Job: link two pins of a drive chain, in pairs, on the outside of the chain.

The pins are 3.96 mm in diameter, 3.97 mm plated, and must sit fast in the plate. Each pin swings in a bush. The bush's bore is 4.07 mm, but its ends are pinched to 4.04 mm when new. Taking the link's centre as datum, the two bush centres must stand 6.35 mm each side of it when a new chain is pulled tight.

Each plate carries 1,865 N in use, repeated at every turn of the chain, and must survive 8,000 N. You have 13 mm of height and 2.2 mm of thickness. Expect mud and hosing. The works needs 23 million a year and has no labour for jig work on single plates.

The hole spacing is the first thing to settle. Pulled tight, each joint opens by half its play of 4.04 − 3.97 = 0.07 mm, so the holes are 12.63 mm apart to bring the bushes to 12.70. Once the pinched ends wear in, this grows to 12.73 mm.

The holes are 3.9 mm, 0.06 mm tight on the bare pin. Lobes of 10.2 mm and a thickness of 1.8 mm leave 11.2 mm² at the eye after the edges are broken. That is 714 MPa at 8,000 N, against about 1,250 MPa for C45 at 40 HRC. The 7.0 mm waist has 12.5 mm², so metal is saved there without making it the weak place.

A progressive die blanks the plate from strip and shaves both holes together, so their spacing comes from the tool. The plate is then hardened, tumbled and nickel-plated.

The part in CadQuery (millimetres):

```python
"""Outer plate."""

import cadquery as cq

PITCH = 12.7
PLATE_T = 1.8
PLATE_EDGE = 0.25  # broken by die roll and tumbling
OUTER_LOBE, OUTER_WAIST = 10.2, 7.0
OUTER_PITCH = PITCH - 0.07  # short by the play in a joint, so that the taut chain is on pitch
OUTER_HOLE = 3.9  # 0.06 tight on the pin
pitch = OUTER_PITCH
lobe = OUTER_LOBE
waist = OUTER_WAIST
hole = OUTER_HOLE

r = lobe / 2
blend = ((pitch / 2) ** 2 + (waist / 2) ** 2 - r**2) / (lobe - waist)  # radius of the waist
x, y = pitch / 2 * blend / (blend + r), (waist / 2 + blend) * r / (blend + r)  # where it meets a lobe
plate = (
    cq.Workplane("XY")
    .moveTo(-x, y)
    .threePointArc((0, waist / 2), (x, y))
    .threePointArc((pitch / 2 + r, 0), (x, -y))
    .threePointArc((0, -waist / 2), (-x, -y))
    .threePointArc((-pitch / 2 - r, 0), (-x, y))
    .close()
    .extrude(PLATE_T / 2, both=True)
    .faces("|Z")
    .edges()
    .chamfer(PLATE_EDGE)
    .faces(">Z")
    .workplane(origin=(0, 0, 0))
    .rarray(pitch, 1, 2, 1)
    .hole(hole)
)

result = plate
```
